Each side brush of a car wash gantry hangs from a trolley that a toothed belt pulls along its track; this part stands on the trolley's shelf, links it to the belt and strikes the rubber buffers at both ends of travel. From the shelf's top, the belt's underside runs 58.6 mm up, and the buffers, 25 mm across, meet the part with their centres 20 to 41 mm up and as much as 13 mm off its middle across the belt; the shelf has two holes for M8, 90 mm apart along the belt, and the belt's clamp, 120 × 40 mm, needs six M4 threads at 45 mm pitch along and 30 mm across. The belt pulls with up to 1,250 N either way, in spray, and 600 parts are needed a year.

The part is a distance piece that must also take knocks, so it is a solid block and not a bracket. A 120 × 40 mm aluminium flat bar already has the clamp's outline. Two saw cuts set the 58.6 mm height, and only holes follow. The block is left bare, since 6061 resists the spray.

The belt pulls at the top: 1,250 N × 58.6 mm = 73 N m. The block tips about one end, 105 mm from the far screw, which would take 73/0.105 = 0.7 kN alone, little for an M8. An M8 × 25 passes through the 10 mm shelf and engages 15 mm of thread, 1.9 times its diameter, which is ample in aluminium for this load. The threads below are 18 mm deep, so the screw does not run out of thread.

Six M4 threads, 9 mm deep, hold the clamp on top. Upper and lower holes do not meet within the height. The plain ends, 40 mm wide, serve as faces for the buffers, so no separate striker is needed. The buffer furthest off the middle overhangs the edge by 13 + 12.5 − 20 = 5.5 mm, and still bears on 19.5 mm of its 25 mm width.

The model, in build123d:

```python
"""Belt driver. A post on the trolley's shelf: it carries the belt's clamp and meets the buffers."""

import math
from build123d import *

IDLER_D = 61.8
TRACK_Z = 2612
TROLLEY_T = 10
SHELF_Z = 2510
BELT_T = 2.5
BELT_LOW = TRACK_Z - IDLER_D / 2 - BELT_T
DRIVER_L = 120
DRIVER_W = 40
X, Y, Z = Vector(1, 0, 0), Vector(0, 1, 0), Vector(0, 0, 1)


def outline(*corners):
    """A closed outline through corners (u, v) or (u, v, radius)."""
    points, spans = [Vector(*c[:2]) for c in corners], []
    for k, corner in enumerate(corners):
        here, radius = points[k], corner[2] if len(corner) > 2 else 0
        back, on = (points[k - 1] - here).normalized(), (points[(k + 1) % len(points)] - here).normalized()
        half = math.acos(max(-1, min(1, back.dot(on)))) / 2
        reach = radius / math.tan(half) if radius else 0
        crown = here + (back + on).normalized() * radius * (1 / math.sin(half) - 1) if radius else None
        spans.append((here + back * reach, crown, here + on * reach))
    edges = []
    for (start, crown, end), following in zip(spans, spans[1:] + spans[:1]):
        if crown is not None:
            edges.append(Edge.make_three_point_arc(start, crown, end))
        if (following[0] - end).length > 1e-6:
            edges.append(Edge.make_line(end, following[0]))
    face = Face(Wire(edges))
    return face if face.normal_at().Z > 0 else -face


def panel(u0, u1, v0, v1, radius=0):
    return outline((u0, v0, radius), (u1, v0, radius), (u1, v1, radius), (u0, v1, radius))


def discs(points, diameter):
    with BuildSketch() as sketch:
        with Locations(*points):
            Circle(diameter / 2)
    return sketch.sketch


def prism(axis, sketch, start, end, mode=Mode.ADD):
    """Extrudes a sketch along an axis; its coordinates are (y, z) for "x", (x, z) for "y" and (x, y) for "z"."""
    plane, way = {"x": (Plane.YZ, X), "y": (Plane.XZ, Y), "z": (Plane.XY, Z)}[axis]
    extrude(Pos(way * start) * (plane * sketch), end - start, dir=way, mode=mode)


def cut(axis, sketch, start, end):
    prism(axis, sketch, start, end, Mode.SUBTRACT)


DRIVER_HOLES, DRIVER_H = [(-45, 0), (45, 0)], BELT_LOW - SHELF_Z - TROLLEY_T
CLAMP_HOLES = [(u, v) for u in (-45, 0, 45) for v in (-15, 15)]

with BuildPart() as driver:
    prism("z", panel(-DRIVER_L / 2, DRIVER_L / 2, -DRIVER_W / 2, DRIVER_W / 2), 0, DRIVER_H)
    for holes, d, core, depth, face, way in ((DRIVER_HOLES, 8, 6.8, 18, 0, 1), (CLAMP_HOLES, 4, 3.3, 9, DRIVER_H, -1)):
        cut("z", discs(holes, d), face, face + way * depth)
        cut("z", discs(holes, core), face, face + way * (depth + 3))

result = driver.part
```
